- Two hoses run loosely along a robot arm. This guide leads them past a joint, and must swivel on its post while they slide through.
- Datum: the post's flat top, Ø36, and its axis.
- Hoses: Ø36, corrugated, side by side 52 apart.
- Pivot: an M8 screw through a steel sleeve that stands on the post. The sleeve is Ø12 and 40 long, with a Ø16 × 1.5 flange at its top. The screw's head is Ø13 × 8 and should not stand out.
- A Ø5 earth lead also passes, parallel to the hoses, 30 from the post's axis and 5 below its top. It must slide.
- Load: the pull and weight of the hoses, with constant small movements.
- Solvent mist and overspray.
- 80 a year, two on each robot.

Sliding hoses call for smooth, slippery bores without sharp mouths, and 80 pieces a year don't pay for a mould. So the guide is sintered from PA12 in one piece.

The body is 100 × 48 × 40 mm with 20 mm corners. Its two bores are Ø37, 1 mm over the hose, and their mouths are rounded by 3 mm so that the corrugations don't catch. The outer walls are 5.5 mm.

The sleeve carries the screw's pull. Under its flange there are 38.5 mm, and the guide fills 38.1, so 0.4 mm of play lets it turn. A counterbore of Ø17 sinks the screw's head level with the top. The pivot hole is Ø12.4, which leaves only 1.3 mm to each hose bore at mid-height; this is the thinnest place, and the steel sleeve backs it.

An eye of Ø7 hangs under one side for the earth lead, 5 mm clear of the post. Sharp mouths would chafe the lead that slides through them, so both are rounded by 1 mm.

The model, in build123d:

```python
"""Conduit guide."""

import math
from dataclasses import dataclass
from functools import cache
from build123d import *

Z = Vector(0, 0, 1)
DRILL_POINT = math.tan(math.radians(31))  # height of a 118 degree point for each mm of radius


@dataclass(frozen=True)
class Bore:
    """A drilled hole that starts at a point and runs along way; tapped if it has a thread, blind if it has a point."""
    at: Vector
    way: Vector
    d: float
    depth: float
    blind: bool = False
    thread: float = 0
    pitch: float = 0
    thread_depth: float = 0
    sink: float = 0  # counterbore
    sink_depth: float = 0
    cone: float = 0  # countersink
    reamed: bool = False

    def solid(self, lead=0):
        mouth = self.cone or self.sink or self.thread or self.d
        step = self.sink_depth or self.thread_depth
        side = [(-lead, 0), (-lead, mouth / 2)]
        if self.cone:
            side += [(0, mouth / 2)] * bool(lead) + [((mouth - self.d) / 2, self.d / 2)]
        elif 0 < step < self.depth:
            side += [(step, mouth / 2), (step, self.d / 2)]
        r = side[-1][1]
        side += [(self.depth, r), (self.depth + self.blind * r * DRILL_POINT, 0)]
        shape = Solid.revolve(Face(Wire.make_polygon([(r, 0, t) for t, r in side])), 360, Axis.Z)
        return Plane(self.at, z_dir=self.way).location * shape


def drill(holes, lead=0):
    """Cuts holes in the part that is being built; lead: how far before its start a hole on a curved face is cleared."""
    add([hole.solid(lead) for hole in holes], mode=Mode.SUBTRACT)


CONDUIT_D, CONDUIT_APART = 36, 52
CLAMP_WIDTH = 100
CLAMP_HALF = 24
CLAMP_SINK = 8
GUIDE_LENGTH, GUIDE_BORE, GUIDE_PLAY = 40, CONDUIT_D + 1, 0.4  # a guide swivels on its post, and the conduits slide through it
EARTH_EYE, EARTH_EYE_D, EARTH_EYE_BORE = Vector(-30, 0, -5), 14, 7  # under a guide, for the upper arm's earth lead
SLEEVE_FLANGE = 1.5
POST_SLEEVE = (8.2, 12, 16)


def sleeve_hole(at, sleeve, depth, play=0):
    return Bore(at, -Z, sleeve[1] + 0.4, depth, sink=sleeve[2] + 1, sink_depth=CLAMP_SINK + SLEEVE_FLANGE + play)


@cache
def make_conduit_guide():
    """It stands on z = 0, the post's top; the mouths of the two hose bores are flared, and those of the eye are rounded."""
    with BuildPart() as guide:
        with BuildSketch(Plane.XZ):
            with Locations((0, CLAMP_HALF)):
                RectangleRounded(CLAMP_WIDTH, 2 * CLAMP_HALF, CLAMP_HALF - 4)
                with GridLocations(CONDUIT_APART, 0, 2, 1):
                    Circle(GUIDE_BORE / 2, mode=Mode.SUBTRACT)
        extrude(amount=GUIDE_LENGTH / 2, both=True)
        fillet([e for e in guide.edges().filter_by(GeomType.CIRCLE) if e.is_closed], 3)
        with BuildSketch(Plane.XZ):
            with Locations((EARTH_EYE.X, EARTH_EYE.Z)):
                Circle(EARTH_EYE_D / 2)
                Rectangle(EARTH_EYE_D, 2 - EARTH_EYE.Z, align=(Align.CENTER, Align.MIN))
                Circle(EARTH_EYE_BORE / 2, mode=Mode.SUBTRACT)
        extrude(amount=EARTH_EYE_D / 2, both=True)
        fillet([e for e in guide.edges().filter_by(GeomType.CIRCLE) if e.is_closed and e.radius < EARTH_EYE_D / 2], 1)  # the eye's mouths
        drill([sleeve_hole(Z * 2 * CLAMP_HALF, POST_SLEEVE, 2 * CLAMP_HALF, GUIDE_PLAY)])
    return guide.part


def mouth(hole, toward=None):
    """Stands a part on the mouth of the hole that it is screwed into."""
    return Plane(hole.at, x_dir=toward, z_dir=-hole.way).location


result = make_conduit_guide()
```
